Seal a hose elbow into the rear wall of a plastic salt cabinet. The joint passes brine only if the cabinet overfills, and then with a few centimetres of head, but it must not drip.

The wall is 4 mm thick with a drilled 20 mm hole. Let z 0 be the wall's outer face, outward positive. The elbow's spigot is 16 mm across from z −6.5 to z 2. Inside the cabinet it ends in a ridge of 16.6 mm with a tapered nose, and outside a shoulder, 22 mm across, begins at z 2. The elbow is pushed in by hand after your part is in the wall. It is tugged now and then by a hose. Salt, damp and 4 to 49 °C; one per cabinet, 60,000 a year.

Rubber can both grip the wall and seal the spigot, so one EPDM ring does the job without glue or nut. EPDM stands brine and ages slowly.

The waist is 20.4 mm across in the 20 mm hole, and 3.7 long on the 4 mm wall, so it is squeezed both ways. Outside, a flange 25 across and 2 thick covers the hole's edge and carries the elbow's shoulder. Inside, a lip 22.4 across catches behind the wall. Its outside tapers to 19.2, less than the hole, so it starts easily and can be pushed in from outside.

The bore is 15.6 mm, 0.4 less than the spigot. Once the spigot is in, the lip can't fold inward, so the elbow locks the ring in place. The whole is 8 mm long and fits between ridge and shoulder. It is compression moulded and stripped over its lip.

CAD program (OpenSCAD, mm):

```openscad
// Grommet.

$fn = 96;

FLOOR = 4;
OVERFLOW_D = 20;

waist = OVERFLOW_D / 2 + 0.2;
grip = FLOOR - 0.3;

// A body of revolution about z, from points of radius and height
profile = [
    [7.8, 2],
    [12.5, 2],
    [12.5, 0],
    [waist, 0],
    [waist, -grip],
    [11.2, -grip],
    [9.6, -FLOOR - 2],
    [7.8, -FLOOR - 2],
];

rotate_extrude()
    polygon(profile);
```
